- Covers the two openings through which a robot arm's cables are guided.
- Coordinates on the arm's flat inner face, from the shoulder axis: u across, v toward the elbow.
- Openings: 72 x 50 mm at (26, 183); 56 x 50 mm at (24, 399).
- Arm threads, M4: (−48, 152), (74, 152), (−40, 250), (74, 250), (−30, 345), (72, 345), (−18, 430), (68, 430).
- A gasket lies between: a frame 16 mm wide of 1 mm solid nitrile sheet, 0.8 mm thick when squeezed.
- Stop pins sweep past 11 mm above the face, out to 141 mm from the shoulder axis; keep everything, screw heads included, under 10 mm.
- No load but the gasket's. Splashes and dust; removed for service. 300 a year.

One lid over both openings needs one gasket and eight screws with washers. It is a four-sided plate from v = 142 to 440 mm, tapered with the arm, so it starts just outside the sweep of the stop pins.

The plate only has to press the gasket evenly between screws up to 122 mm apart. Steel sheet of 2 mm doesn't do that on solid nitrile. To squeeze the nitrile from 1 to 0.8 mm takes at least 0.8 MPa (E is about 4 MPa), or 13 N per mm of the 16 mm wide frame. Even if a strip of plate 60 mm wide resists, with I = 60 × 2³ / 12 = 40 mm⁴, it would bow 13 × 122⁴ / (384 × 210 000 × 40) = 0.9 mm, against a squeeze of 0.2 mm. Midway between the screws the gasket would hardly be pressed, and splashes could get in.

So the gasket's designer is asked for the same frame in soft closed-cell sponge instead of solid nitrile, 1.5 mm thick, with 9 mm holes for a 0.8 mm thick M4 washer round each screw, which stops the squeeze at 0.8 mm. At about 0.1 MPa the sponge loads the plate with 1.6 N/mm and bows it 0.1 mm, out of a squeeze of 0.7 mm, so 2 mm sheet is enough. The plate is drawn to lie on the washers, 0.8 mm above the arm's face, and must not be fitted on solid nitrile. With the gasket and a 2.2 mm button head the stack is 0.8 + 2 + 2.2 = 5 mm, half of the room allowed.

The corners are rounded 16 mm, and the screw holes are 4.5 mm, so eight threads can be met without forcing. There are no bends, so it is only laser-cut. Its edges are brushed round, because hands meet them in service and powder coating holds poorly on a sharp edge.

CAD program (build123d, mm):

```python
"""Arm lid."""

import math
from typing import NamedTuple
from build123d import *

PITCH = {3: 0.5, 4: 0.7, 5: 0.8, 6: 1, 8: 1.25, 10: 1.5}
CLEARANCE = {3: 3.4, 4: 4.5, 5: 5.5, 6: 6.6, 8: 9, 10: 11}
COUNTERBORE = {3: 6.5, 4: 8, 5: 10, 6: 11, 8: 15, 10: 18}
CAP = "ISO4762"
BUTTON = "ISO7380"
GASKET_GAP = 0.8  # the thickness of the washers that stop the sponge's squeeze


def across(x, way=1, y=0, z=0):
    """The plane square to X that looks along way."""
    return Plane((x, y, z), (0, 1, 0), (way, 0, 0))


def level(z, way=1, x=0, y=0):
    """The plane square to Z that looks along way."""
    return Plane((x, y, z), (1, 0, 0), (0, 0, way))


def within(outer, inner):
    """The plane inner, given in outer's coordinates."""
    return Plane(outer.location * inner.location)


def polar(radius, angle):
    return radius * math.cos(math.radians(angle)), radius * math.sin(math.radians(angle))


def circle(d, count, start=0):
    return [polar(d / 2, start + k * 360 / count) for k in range(count)]


class Screws(NamedTuple):
    """A pattern of screws. The thread starts in plane, which looks at the heads; they bear at grip above it."""
    plane: Plane
    points: list
    d: int
    length: int
    grip: float
    kind: str = CAP

    def on(self, plane):
        return self._replace(plane=within(plane, self.plane))

    @property
    def tapped(self):
        return self.length - self.grip + 2 * PITCH[self.d]

    @property
    def drilled(self):
        return self.tapped + 2 * PITCH[self.d]


class Reducer(NamedTuple):
    """A reducer with its own output bearing. Its flange stands on Z = 0 and its output looks along +Z."""
    flange_d: float
    flange_t: float
    body_d: float
    depth: float
    nose: float
    out_d: float
    out_z: float
    hole: float
    case: Screws
    out: Screws


LOAD_RING_T = 4
CYCLOID_2 = Reducer(208, 22, 160, 15, 38, 130, 55, 37, Screws(level(0), circle(186, 12, 15), 8, 55, 41), Screws(level(55), circle(100, 8), 10, 40, 20 + LOAD_RING_T))
OUTPUT_PILOT = 4  # how far a cycloidal output sinks into its link
SEAT_X = -79  # where the J2 and J3 reducers bear
ARM_X = SEAT_X - CYCLOID_2.out_z + OUTPUT_PILOT  # its inner face
ARM_FACE = across(ARM_X)
ARM_LID, LID_T, LID_R = [(-60, 142), (84, 142), (78, 440), (-27, 440)], 2, 16
ARM_LID_SCREWS = Screws(ARM_FACE, [(-48, 152), (74, 152), (-40, 250), (74, 250), (-30, 345), (72, 345), (-18, 430), (68, 430)], 4, 8, LID_T + GASKET_GAP, BUTTON)


def figure(points):
    """A sketch through (u, v) or (u, v, corner radius)."""
    with BuildSketch() as sketch:
        Polygon(*[p[:2] for p in points], align=None)
        for u, v, radius in [p for p in points if len(p) > 2]:
            fillet(sketch.vertices().sort_by_distance((u, v, 0))[0], radius)
    return sketch.sketch


def prism(plane, sketch, start, end, mode=Mode.ADD, taper=0):
    extrude(plane.offset(start) * sketch, amount=abs(end - start), dir=plane.z_dir * math.copysign(1, end - start), taper=taper, mode=mode)


def spin(plane, profile, mode=Mode.ADD, points=((0, 0),)):
    """Revolves (r, z) about the plane's normal, at each of the points."""
    solid = Solid.revolve((Plane.XZ * figure(profile)).face(), 360, Axis.Z)
    add([plane.location * Pos(*p) * solid for p in points], mode=mode)


def clear(*patterns, sunk=0):
    """The clearance holes of each pattern, with counterbores that rise by sunk above the heads' seats."""
    for s in patterns:
        r, wide = CLEARANCE[s.d] / 2, COUNTERBORE[s.d] / 2
        top = [(r, s.grip), (wide, s.grip), (wide, s.grip + sunk), (0, s.grip + sunk)] if sunk else [(r, s.grip + 1), (0, s.grip + 1)]
        spin(s.plane, [(0, -1), (r, -1), *top], Mode.SUBTRACT, s.points)


outline = figure([(*p, LID_R) for p in ARM_LID])
screws = ARM_LID_SCREWS

with BuildPart() as sheet:
    prism(Plane.XY, outline, GASKET_GAP, GASKET_GAP + LID_T)
    clear(screws._replace(plane=Plane.XY))

result = sheet.part
```
